Under each corner of a simulator cabin, a sloping plate carries the bearing blocks of two actuators; we need 60 a year. The datum is the middle of the outer blocks' bolt row, on their seating face. Their M12 bolts lie at 25 and 201 mm to each side, and those of the inner blocks 116 mm further in, at 38 and 188 mm. Dowels of 10 mm stand at (17, 43), (17, -183), (99, 55) and (99, -171), inward and to the left, looking inward from above; bolts and dowels enter by up to 11.5 mm. The outer blocks' feet reach 27 mm outward of the datum and 221 mm to each side. The bracket's flat top flange lies 70 mm behind the seating face at the datum and closes in at 20 degrees; the plate is joined to it, and to the bracket's wall and two cheeks, all 8 mm thick, which stand between the plate's back and the flange and carry the blocks' load across. The wall lies 20 to 28 mm outward of the datum, and the cheeks 215 to 223 mm to each side. Indoors, an outer block presses with 28 kN and an inner one pulls with 13 kN; a runaway stop presses an outer one with 138 kN or pulls it with 100 kN.

The plate has to hold bolts and dowels, and join a flange that meets it at 20 degrees. I cut it from 15 mm S355, which welds well and holds the full 11.5 mm of bolt and dowel. The worst pull, 100 kN on an outer block's two M12 bolts, gives about 600 MPa in each, just under the yield of grade 8.8.

It is 446 mm wide, so the outer blocks' feet end 2 mm inside its sides, and its outer edge lies 1 mm beyond them. Inward it runs 179 mm in all, to where its upper face meets the flange; the weld goes there without a separate filler piece.

The outline is laser cut. The eight M12 threads and four dowel holes come only after the bracket is welded, because weld shrinkage would move them. The dowel holes are reamed to 9.98 mm for a press fit and countersunk on the blocks' side, where the dowels enter.

CAD program (CadQuery, mm):

```python
"""Seat plate. x runs inward from the middle of its outer edge, 28 mm outward of the brief's datum; y runs to the left, and z from the seating face toward the flange."""

import math
import cadquery as cq

PAIR = 113  # each joint's distance from the middle of its plate or bracket
SLOPE = 20  # the plate, and the shafts in its blocks, slope down and outward
MAIN_S = 104
MAIN_H = 70
MAIN_BOLTS = 176
TAIL_S = 220
TAIL_BOLTS = 150
DOWEL_TIGHT = 9.98
DOWEL_MOUTH = 11.2
MAIN_DOWEL, TAIL_DOWEL = (70, 17), (58, -17)  # from the foot's middle, across the shaft and along it
BLOCK_BOLTS = [(s, side * PAIR + way * apart / 2) for s, apart in ((MAIN_S, MAIN_BOLTS), (TAIL_S, TAIL_BOLTS)) for side in (-1, 1) for way in (-1, 1)]
BLOCK_DOWELS = [(s + along, side * PAIR + across) for s, (across, along) in ((MAIN_S, MAIN_DOWEL), (TAIL_S, TAIL_DOWEL)) for side in (-1, 1)]
FLANGE_RISE = 167  # upright, from the actuators' end pivots, where MAIN_S and TAIL_S start too, to the flange's underside
BOX_W = 446
BOX_S = 76
SEAT_T = 15
SIN, COS = math.sin(math.radians(SLOPE)), math.cos(math.radians(SLOPE))
SEAT_TOP = MAIN_H + SEAT_T
SEAT_L = (FLANGE_RISE - SEAT_TOP * COS) / SIN - BOX_S
SEAT_BOLTS, SEAT_DOWELS = ([(s - BOX_S, -y) for s, y in spots] for spots in (BLOCK_BOLTS, BLOCK_DOWELS))

seat = (
    cq.Workplane("XY")
    .box(SEAT_L, BOX_W, SEAT_T, centered=(False, True, False))
    .faces(">Z")
    .workplane(origin=(0, 0, SEAT_T))
    .pushPoints(SEAT_BOLTS)
    .hole(12)
    .faces("<Z")
    .workplane(origin=(0, 0, 0))
    .pushPoints([(x, -y) for x, y in SEAT_DOWELS])  # y is reversed when seen from below
    .cskHole(DOWEL_TIGHT, DOWEL_MOUTH, 90)
)

result = seat
```
